Design the one moving finger of an air gripper. Datum: its hinge axis, finger open, x forward, z up.

- It turns 95° upward on a fixed 2.5 mm hardened pin between ears 12 mm apart. The ears reach 2.7 mm from the pin at their top front corner and 2.5 mm ahead.
- A link 3 mm thick and 5 mm wide drives it through a 3 x 11.8 mm pin at x -8, z -8, held in the finger.
- The heel's pocket ends at x -11.5. Its roof is at z 1.3 from x -3.7 back, and at z 0.2 from x -5.5 back.
- A rubber pad, 15.5 x 19.5 mm, sits with its back at z 2.5 and its middle at x 12.5. Four 3 mm studs at 7 x 9 mm pitch have 1.4 mm necks, then 3.8 mm barbs 1.3 mm long.
- Closing torque at 8 bar is 1.07 N m with the finger upright, and reaches 1.6 N m if something stops it halfway.
- Light, greased, two million cycles; 1,500 a year.

A light finger stops with less of a blow, so it is 6061, milled from the side, where one set-up cuts its whole profile. Both pin holes are reamed in one jig to hold their distance.

The plate is 20 mm wide and tapers from about 9 mm at the root to 3 mm at the tip, where the bending fades. It starts at x 3.3, clear of the ears' corners. Behind the pad a pocket leaves a 2.8 mm wall between two 2 mm ribs. The studs' necks fill 1.4 mm of that wall, and the barbs lie in 5.5 mm sinks.

The heel is 11.8 mm wide, with a 4.3 mm slit for the link, and its upper edge is hollowed to clear the pocket's roof. Both cheeks turn directly on the hinge pin, about 7 mm of bearing in all, anodised and greased with no bush. The drive pin's seat is reamed 0.01 mm under size, as the eyes are thin, and retaining compound secures the pin.

The part in CadQuery (millimetres):

```python
"""Finger."""

from math import asin, atan2, cos, hypot, radians, sin, tan
import cadquery as cq

EDGE = 0.3  # broken edges and lead-ins
BEVEL = 0.2  # edges of the finger's sides
FORK_LEAD_IN = 0.4  # at the slit's mouth, and on the heel's tips
PRESS = 0.01  # the drive pin's seat is reamed this much under, all that the thin eyes bear; retaining compound secures the pin
RUN = 0.05  # the hinge bearing is reamed this much over, and greased
BLOCK_W = 20
EAR_GAP = 12
HINGE_Z = 7.5
HINGE_D = 2.5
FINGER_W, FINGER_ROOT, FINGER_TIP, FINGER_TIP_R = 20, 3.3, 21, 1.5
FINGER_FACE = BLOCK_W / 2 - HINGE_Z
FINGER_SLOPE = 19
HEEL_W = EAR_GAP - 0.2
HEEL_R = 2.5
HEEL_X, HEEL_Z = -8, -8  # the drive pin
KNUCKLE_X, KNUCKLE_R = -2.7, 1
THROAT_Z, THROAT_R = -0.7, 4.2  # the heel's hollow edge clears the pocket's roof
SLIT_W, SLIT_END = 4.3, 2
PIN_D = 3
PAD_L = 15.5
FINGER_PAD_X = 12.5
STUD_PITCH_X, STUD_PITCH_Y = 7, 9
STUD_D, STUD_NECK, STUD_LEAD_IN = 3, 1.4, 0.5
STUD_SINK_D = 5.5
SEAT_T = 2.8  # wall behind a pad
RELIEF_W, RELIEF_BACK, RELIEF_R = 16, 7, 3  # pocket behind a pad; it starts RELIEF_BACK from the pad's middle


def outline(corners):
    """A face from corners (x, y) or, rounded, (x, y, radius)."""
    face = cq.Sketch().polygon([corner[:2] for corner in corners + corners[:1]])
    for x, y, radius in (corner for corner in corners if len(corner) == 3):
        face = face.reset().vertices(cq.selectors.NearestToPointSelector((x, y, 0))).fillet(radius)
    return face.reset()


def heel_corner(x, z):
    """Where a line from (x, z) along the heel's upper side meets the finger's back, both tangent to the heel's round."""
    upper = atan2(z - HEEL_Z, x - HEEL_X) - asin(HEEL_R / hypot(x - HEEL_X, z - HEEL_Z))
    back = radians(FINGER_SLOPE)
    reach = HEEL_R / sin((upper - back) / 2)
    return HEEL_X - reach * cos((upper + back) / 2), HEEL_Z - reach * sin((upper + back) / 2)


def finger_back(x):
    """Height of the finger's sloping back."""
    return HEEL_Z - HEEL_R / cos(radians(FINGER_SLOPE)) + (x - HEEL_X) * tan(radians(FINGER_SLOPE))


FINGER_CORNERS = [(FINGER_TIP, FINGER_FACE), (KNUCKLE_X, FINGER_FACE, KNUCKLE_R), (KNUCKLE_X, THROAT_Z, THROAT_R),
                  (*heel_corner(KNUCKLE_X, THROAT_Z), HEEL_R), (FINGER_TIP, finger_back(FINGER_TIP), FINGER_TIP_R)]
CHEEK_W = (HEEL_W - SLIT_W) / 2
CHEEK_POINT_X = HEEL_X - HEEL_R + FORK_LEAD_IN - CHEEK_W / 2
CHEEK_PITCH = SLIT_W + CHEEK_W
LEAD_IN_CORNERS = [(CHEEK_POINT_X + (0 if step % 2 else CHEEK_PITCH / 2), step * CHEEK_PITCH / 2) for step in range(-2, 3)]


def pad_seat():
    """What is cut away behind a pad: the relief pocket and four sunk holes with lead-ins. The origin is the middle of the pad's back."""
    relief = (
        cq.Workplane("XY", origin=(PAD_L - RELIEF_BACK, 0, -SEAT_T))
        .rect(2 * PAD_L, RELIEF_W)
        .extrude(-BLOCK_W / 2)
        .edges("|Z")
        .fillet(RELIEF_R)
    )
    hole = (
        cq.Workplane("XZ")
        .polyline([
            (0, 0),
            (STUD_D / 2 + STUD_LEAD_IN, 0),
            (STUD_D / 2, -STUD_LEAD_IN),
            (STUD_D / 2, -STUD_NECK),
            (STUD_SINK_D / 2, -STUD_NECK),
            (STUD_SINK_D / 2, -SEAT_T),
            (0, -SEAT_T),
        ])
        .close()
        .revolve(360, (0, 0, 0), (0, 1, 0))
        .val()
    )
    holes = cq.Workplane("XY").rarray(STUD_PITCH_X, STUD_PITCH_Y, 2, 2).eachpoint(lambda place: hole.moved(place))
    return relief.union(holes)


seat = pad_seat()
finger = cq.Workplane("XZ").placeSketch(outline(FINGER_CORNERS)).extrude(FINGER_W / 2, both=True)

# The heel is narrower than the plate, and slit for the link
for side in (1, -1):
    finger = finger.cut(
        cq.Workplane("XY")
        .box(FINGER_TIP, FINGER_W, 2 * FINGER_TIP)
        .translate((FINGER_ROOT - FINGER_TIP / 2, side * (HEEL_W + FINGER_W) / 2, 0))
    )
finger = finger.cut(
    cq.Workplane("XY")
    .box(FINGER_TIP, SLIT_W, 2 * FINGER_TIP)
    .translate((SLIT_END - FINGER_TIP / 2, 0, 0))
)
finger = finger.faces("<Y or >Y").edges().chamfer(BEVEL)

# The heel's tips lead it between the ears, and the link into the slit
behind = [(-FINGER_TIP, CHEEK_PITCH), (-FINGER_TIP, -CHEEK_PITCH)]
finger = finger.cut(
    cq.Workplane("XY").placeSketch(outline(LEAD_IN_CORNERS + behind)).extrude(FINGER_TIP, both=True)
)

# Hinge bearing, anodised and greased, and drive pin seat, with lead-ins on the side that the pins enter from
finger = (
    finger.copyWorkplane(cq.Workplane("ZX", origin=(0, HEEL_W / 2, 0)))
    .pushPoints([(0, 0)])
    .cskHole(HINGE_D + RUN, HINGE_D + 2 * EDGE, 90, depth=HEEL_W)
    .pushPoints([(HEEL_Z, HEEL_X)])
    .cskHole(PIN_D - PRESS, PIN_D + 2 * EDGE, 90, depth=HEEL_W)
)
finger = finger.cut(seat.translate((FINGER_PAD_X, 0, FINGER_FACE)))

result = finger
```
